Gloved fingers turn this grip to sharpen the eyepiece of a surveying telescope. It is fixed on a brass barrel, 19.95 mm in diameter from 92.5 to 101 mm out from the tilting axis, with an 8 mm opening at its end. Barrel and grip move 1 mm in or out. The fixed tube behind ends at 91 mm and is 21 mm across; a collar round it ends at 88 mm. When the telescope turns over, everything must pass a floor 105.5 mm from the tilting axis. Rain and sun, -20 to +50 °C; 3,000 a year.

The floor at 105.5 mm limits the length. I end the ring at 103.5 mm and round its rim by 2 mm; moved 1 mm out, it sweeps a radius of 105.0 mm. That leaves half a millimetre at nominal sizes, which is tight but clear.

It is moulded in ASA over a single core and glued to the barrel, whose end meets a lip with an 8 mm opening. The opening flares to 11 mm toward the eye.

Twenty ribs, 0.6 mm deep, give gloves a hold. The ribbed part tapers from 27 to 25.4 mm, which also lets it leave the mould. Its skirt starts at 89.5 mm and reaches 1.5 mm over the end of the fixed tube, with 0.35 mm of air, so rain has no straight way into the joint. Moved fully in, it still clears the collar by 0.5 mm.

The model, in build123d:

```python
"""Eyepiece ring."""

import math
from build123d import *

CUT = Mode.SUBTRACT


def polar(radius, angle):
    return radius * math.cos(math.radians(angle)), radius * math.sin(math.radians(angle))


def point(axis, level, u, v):
    """u and v are y, z across x; x, z across y; x, y across z."""
    return Vector({"x": (level, u, v), "y": (u, level, v), "z": (u, v, level)}[axis])


def sketch(axis, level, corners):
    """The face inside a polygon with rounded corners."""
    spots, runs, edges = [point(axis, level, *c[:2]) for c in corners], [], []
    for k, (p, corner) in enumerate(zip(spots, corners)):
        radius = corner[2] if len(corner) > 2 else 0
        a, b = (spots[k - 1] - p).normalized(), (spots[(k + 1) % len(spots)] - p).normalized()
        half = math.acos(max(-1, a.dot(b))) / 2
        runs.append([p + a * (radius / math.tan(half)), p + (a + b).normalized() * (radius / math.sin(half) - radius), p + b * (radius / math.tan(half))] if radius else [p])
    for run, following in zip(runs, runs[1:] + runs[:1]):
        edges += [Edge.make_three_point_arc(*run)] if len(run) > 1 else []
        edges.append(Edge.make_line(run[-1], following[0]))
    return Face(Wire(edges))


def spun(corners, mode=Mode.ADD):
    """Revolves an outline of (radius, z, corner radius) about z."""
    revolve(sketch("y", 0, corners), Axis.Z, mode=mode)


def ribbed(d, depth, count):
    """The outline of a ribbed grip."""
    return [polar(d / 2 - sunk, (k + part) * 360 / count) for k in range(count) for part, sunk in ((0, 0), (0.45, 0), (0.725, depth))]


def ribs(start, end, d0, d1, depth, count):
    loft([sketch("z", start, ribbed(d0, depth, count)), sketch("z", end, ribbed(d1, depth * d1 / d0, count))], ruled=True)


with BuildPart() as part:
    ribs(89.5, 99, 27, 25.4, 0.6, 20)
    spun([(0, 99), (12.1, 99), (11.7, 103.5, 2), (0, 103.5)])
    spun([(0, 89.5), (10.85, 89.5), (10.8, 92.5), (10.1, 92.5), (10, 101), (4, 101), (4, 102), (5.5, 103.5), (0, 103.5)], CUT)

result = part.part
```
